The travelling bridge of a palletizer hangs its turning head between two cross girders; this is the rear one. It joins two upright side plates whose inner faces are 1,900 mm apart. The wheels run 1,002 mm either side of the middle. A 15 mm deck, 600 mm wide, is fixed centrally under it, and two ribs meet its front at ±262 mm. A 60 mm square post for the cable chain stands on top, 730 mm to the right. Half the bridge's load, 10 kN, comes in evenly at the two ribs. Sag should stay under 2 mm. Six are needed a year, for an indoor hall.

The girder is a beam with 5 kN at each rib, 740 mm from the wheel line. The moment is 5 x 0.74 = 3.7 kN m. A 120 x 120 x 6 mm hollow section has a section modulus of about 94 cm³, so the stress is 39 MPa. It sags about 1.3 mm, inside the limit.

A closed square section also resists twist when the cable post is pulled, and it offers flat faces to everything welded on: deck below, ribs in front, post above. An open channel of the same height would twist more easily.

The part is S235 tube sawn square to 1,900 mm, so its ends butt against the side plates. It needs no holes of its own, because all its neighbours are welded. It is painted with the bridge.

CAD program (FreeCAD, mm):

```python
"""Rear girder."""

import FreeCAD as App
import Part
from FreeCAD import Vector

GIRDER = 120
GIRDER_WALL = 6
CHEEK_X = 950


def rounded_bar(w, h, radius, length):
    """A solid bar centred on the origin, length along X, with its long edges rounded."""
    bar = Part.makeBox(length, w, h, Vector(-length / 2, -w / 2, -h / 2))
    long_edges = [e for e in bar.Edges if e.BoundBox.XLength > length / 2]
    return bar.makeFillet(radius, long_edges)


def box_tube(w, h, wall, length):
    """A hollow section along X, w along Y and h along Z, with the corners of EN 10219."""
    outer = rounded_bar(w, h, 2 * wall, length)
    inner = rounded_bar(w - 2 * wall, h - 2 * wall, wall, length)
    return outer.cut(inner)


def make_rear_girder():
    return box_tube(GIRDER, GIRDER, GIRDER_WALL, 2 * CHEEK_X)


result = make_rear_girder()
Part.show(result)
```
